Above the two drawers of a bedside table, a rail joins the front legs and takes the force when a drawer is pulled against its stop. Heights are from the floor, x from the table's middle, y back from the legs' front faces.

Requirements:
- Fits between legs 396 mm apart. Each has a mortise 18.2 high × 8 wide × 23 deep, centred at height 572 and y 12.
- Lies flush with the legs in front and meets the table top at 592.
- An upright 32 wide × 24 thick comes up under its middle to height 560, with a tenon 18 wide × 7.8 thick × 22 long.
- A stop block sits behind it at x −107 and x +107, front face at y 24, heights 560 to 580. Each has two 8 mm dowel holes, 16 deep, 32 apart, at height 570; the dowels are 30 long.
- Drawer tops pass at height 558.
- Loads: 300 N down from the table top; 200 N forward from either block.
- 600 a year.

The neighbours leave a bar 32 mm high and 24 mm thick, which I saw from acacia and rout. Both loads suit it. Pushed forward by a block, it sees 14,000 Nmm, about 6 MPa at the dowel holes. With 300 N on its middle and no help from the upright, the section beside the mortise reaches 10 MPa.

The end tenons are 18 × 7.8 mm and 22 mm long, with round edges to match routed mortises and a 1 mm lead-in for gluing. They sit 4 mm below the rail's middle, which leaves nearly 11 mm of leg above the mortise.

The upright's mortise is 23 mm deep and leaves 9 mm of wood under the table top. Four dowel holes, 8 mm across and 16 mm deep, leave 8 mm in front, so nothing shows on the painted face. With 16 mm in the rail and 16 mm in the block, a 30 mm dowel has 2 mm to spare and cannot hold the joint open.

The part in CadQuery (millimetres):

```python
"""Upper rail. The origin is the middle of the bar, at y 12 and height 576 in the table; +Y points back and +Z up."""

import cadquery as cq

TOP_W = 500
OVERHANG = 12
CASE_W = TOP_W - 2 * OVERHANG
LEG = 40
SPAN_X = CASE_W - 2 * LEG
UPPER_RAIL_H = 32
UPRIGHT_W = 32
RAIL_T = 24
OPENING_W = (SPAN_X - UPRIGHT_W) / 2
DRAWER_X = (UPRIGHT_W + OPENING_W) / 2
GLUE = 0.2  # play in a glued joint
MORTISE_W, MORTISE_SUMP = 8, 1  # a mortise is so much deeper than its tenon
TENON_T = MORTISE_W - GLUE
TENON_W = 18
TENON_L = 22
TENON_LEAD = 1
UPPER_RAIL_TENON = (TENON_W, -4, TENON_L)
DOWEL_D = 8
DOWEL_HOLE = 16
BLOCK_H = 20
BLOCK_DOWELS = (-16, 16)
BLOCK_RISE = (BLOCK_H - UPPER_RAIL_H) / 2  # flush with the rail's underside
RAIL_DOWELS = [sx * DRAWER_X + x for sx in (-1, 1) for x in BLOCK_DOWELS]

width, rise, length = UPPER_RAIL_TENON
tenons = (
    cq.Workplane("YZ", origin=(0, 0, rise))
    .slot2D(width, TENON_T, 90)
    .extrude(SPAN_X / 2 + length, both=True)
    .faces("<X or >X")
    .edges()
    .chamfer(TENON_LEAD)
)

dowel_holes = (
    cq.Workplane("XZ", origin=(0, RAIL_T / 2, 0))
    .pushPoints([(x, BLOCK_RISE) for x in RAIL_DOWELS])
    .circle(DOWEL_D / 2)
    .extrude(DOWEL_HOLE)
)

mortise = (
    cq.Workplane("XY", origin=(0, 0, -UPPER_RAIL_H / 2))
    .slot2D(TENON_W + GLUE, MORTISE_W)
    .extrude(TENON_L + MORTISE_SUMP)
)

result = (
    cq.Workplane("XY")
    .box(SPAN_X, RAIL_T, UPPER_RAIL_H)
    .union(tenons)
    .cut(dowel_holes)
    .cut(mortise)
)
```
